- Last gear in the wheel drive of a small cleaning robot; it turns the axle at a quarter of its pinion's speed.
- Heights are from the gearcase's inner floor, in mm.
- Pinion: 12 teeth, module 0.6, 20 degrees, profile shift +0.35, 18 from the axle, from 0.4 to 5.1 high.
- On the pinion's shaft, from 5.1 to 8.3 high, runs a larger wheel of 13.3 tip radius. It must not be touched.
- Axle: 4 diameter, knurled from 1.0 to 6.3 high, with a collar whose face is at 6.8.
- A bearing bush stands 0.2 above the floor round the axle.
- Case wall: 15.6 from the axle.
- Torque 0.09 N m steady, 0.3 N m peak, at 87 rpm; greased and enclosed.
- 200,000 a year.

A quarter of the pinion's speed means 48 teeth. They have a shift of -0.35, which keeps the 18 mm centre distance. The peak of 0.3 N m at the 14.4 mm pitch radius puts 21 N on a tooth. With a face 4.3 mm wide and a form factor of 0.38, that is about 21 MPa, which acetal bears. Acetal also runs well with little grease, and moulding gives finished teeth.

The toothed rim ends 4.7 above the floor, 0.4 below the neighbouring wheel. Only a slim boss, 7.6 across, goes on up to the collar, and it passes that wheel with 0.9 to spare. The boss lengthens the bore to 6.4, so the whole knurl is gripped. The bore is 3.9 for a 4 mm axle.

Between hub and rim the gear thins to a 1.6 mm web, so that it cools evenly and stays round. The gate sits on this sunk web, where its stub touches nothing.

The part in CadQuery (millimetres):

```python
"""Axle gear, about the axle's axis. z = 0 lies 2 mm (WALL) below the gearcase's inner floor."""

import math
import cadquery as cq

WALL = 2.0
LEAD = 0.3  # lead-in of bores and spigots
WHEEL_STAGES = ((0.5, 10, 40), (0.5, 13, 52), (0.6, 12, 48))
SHIFT, BACKLASH = 0.35, 0.06  # profile shift of every pinion; each gear's share of the backlash
GEAR_WEB = 1.6
AXLE_D = 4.0
AXLE_Z = (-11.5, -3.2, 8.8, 9.8, 13.8)  # tip, shoulder, collar from and to, end


def toothed(module, teeth, shift, z0):
    """Outline of a 20 degree involute wheel on the level z0, with a gap on -x."""
    pitch, pressure = module * teeth / 2, math.radians(20)
    base, tip, root = pitch * math.cos(pressure), pitch + module * (1 + shift), pitch - module * (1.25 - shift)

    def involute(a):
        return math.tan(a) - a

    def half(r):
        thickness = module * (math.pi / 2 + 2 * shift * math.tan(pressure)) - BACKLASH
        return thickness / (2 * pitch) + involute(pressure) - involute(math.acos(min(base / r, 1)))

    def at(r, a):
        return (r * math.cos(a), r * math.sin(a))

    step = 2 * math.pi / teeth
    middle = base + 0.4 * (tip - base)
    outline = cq.Workplane("XY", origin=(0, 0, z0))
    for k in range(teeth):
        a = k * step + math.pi + step / 2
        start = at(root, a - half(base))
        outline = outline.lineTo(*start) if k else outline.moveTo(*start)
        outline = (
            outline.lineTo(*at(base, a - half(base)))
            .threePointArc(at(middle, a - half(middle)), at(tip, a - half(tip)))
            .lineTo(*at(tip, a + half(tip)))
            .threePointArc(at(middle, a + half(middle)), at(base, a + half(base)))
            .lineTo(*at(root, a + half(base)))
        )
    return outline.close()


def gear_wheel(stage, z0, z1, hub):
    """A moulded wheel between z0 and z1, thinned to a web between its rim and a hub."""
    module, _, teeth = stage
    wheel = toothed(module, teeth, -SHIFT, z0).extrude(z1 - z0)
    rim, dish = module * (teeth / 2 - 1.25 - SHIFT) - 1.5, (z1 - z0 - GEAR_WEB) / 2
    for face, way in ((z0, 1), (z1, -1)):
        wheel = wheel.cut(
            cq.Workplane("XZ")
            .polyline([(hub, face), (rim, face), (rim - 0.2, face + way * dish), (hub + 0.2, face + way * dish)])
            .close()
            .revolve(360, (0, 0, 0), (0, 1, 0))
        )
    return wheel


post = cq.Workplane("XY", origin=(0, 0, 6.7)).circle(7.6 / 2).extrude(AXLE_Z[2] - 6.7)

gear = (
    gear_wheel(WHEEL_STAGES[2], WALL + 0.4, 6.7, 4)
    .union(post)
    .faces(">Z")
    .workplane(origin=(0, 0, AXLE_Z[2]))
    .hole(AXLE_D - 0.1)
    .faces(">Z")
    .edges(cq.selectors.RadiusNthSelector(0))
    .chamfer(LEAD)
)

result = gear
```
